- Job: close one open end of the folded control panel along the front of a benchtop machine, where operators rest their hands.
- The panel is 1.5 mm mild steel. Its outer skin, measured forward and down from its upper rear edge, runs through 0/0, 18/0, 72/31.2 and 72/51.5 mm. The outer bend radii there are 3, 5.5, 5.5 and 3 mm.
- At 51.5 mm down the panel turns back under itself. A drawer slides 0.3 mm below that level.
- The machine's side member starts directly behind the panel, and its outer face lies 1.5 mm farther out than the panel's end. Nothing may stand proud of it.
- Load: knocks and leaning hands only. Glue gets wiped off it.
- The join should not show.
- Both ends need closing: 1,200 pieces a year.

The piece has to finish the panel's end without a visible join, within 1.5 mm of width. I use that width fully: a flat laser-cut blank of 1.5 mm DC01, flush with the side member. It matches the panel's sheet, so both edges heat alike when welded.

It lies over the panel's end rather than inside it. Its outline therefore follows the outer skin, with the same 3 and 5.5 mm radii, and the weld can be dressed flush from outside. The lower edge runs straight back at 51.5 mm, level with the panel's return and clear of the drawer. The rear edge drops straight from the panel's upper rear edge and meets the side member; their corner stays square.

There are no flanges or holes, so the same blank fits either end. It is cut with square edges, since a rounding on one face would make it left- or right-handed. Left square, the outer edge would be sharp where hands lean on it, so along the top, slope, front and bottom it is rounded to 0.5 mm when the weld is dressed; the seam lies 1.5 mm in and is not opened by this. Powder coating comes after welding and covers the seam.

CAD program (CadQuery, mm):

```python
"""Panel cheek."""

import math
import cadquery as cq

SHEET = 1.5
BEND_R = 1.5
DECK = 120
NOSE_Y, NOSE_FLAT, NOSE_Z, NOSE_SLOPE, NOSE_R = -72, -18, 68.5, 30, 4
NOSE_DROP = (NOSE_FLAT - NOSE_Y) * math.tan(math.radians(NOSE_SLOPE))
NOSE = [(0, 0), (NOSE_FLAT, 0), (NOSE_Y, -NOSE_DROP), (NOSE_Y, NOSE_Z - DECK)]

# square-edged blank for either end; the outer edge is rounded to 0.5 after welding
cheek = cq.Workplane("XY").polyline([*NOSE, (0, NOSE_Z - DECK)]).close().extrude(SHEET)
for corner, r in zip(NOSE, (BEND_R, NOSE_R, NOSE_R, BEND_R)):
    cheek = (
        cheek.edges("|Z")
        .edges(cq.selectors.NearestToPointSelector((*corner, SHEET / 2)))
        .fillet(r + SHEET)
    )

result = cheek
```
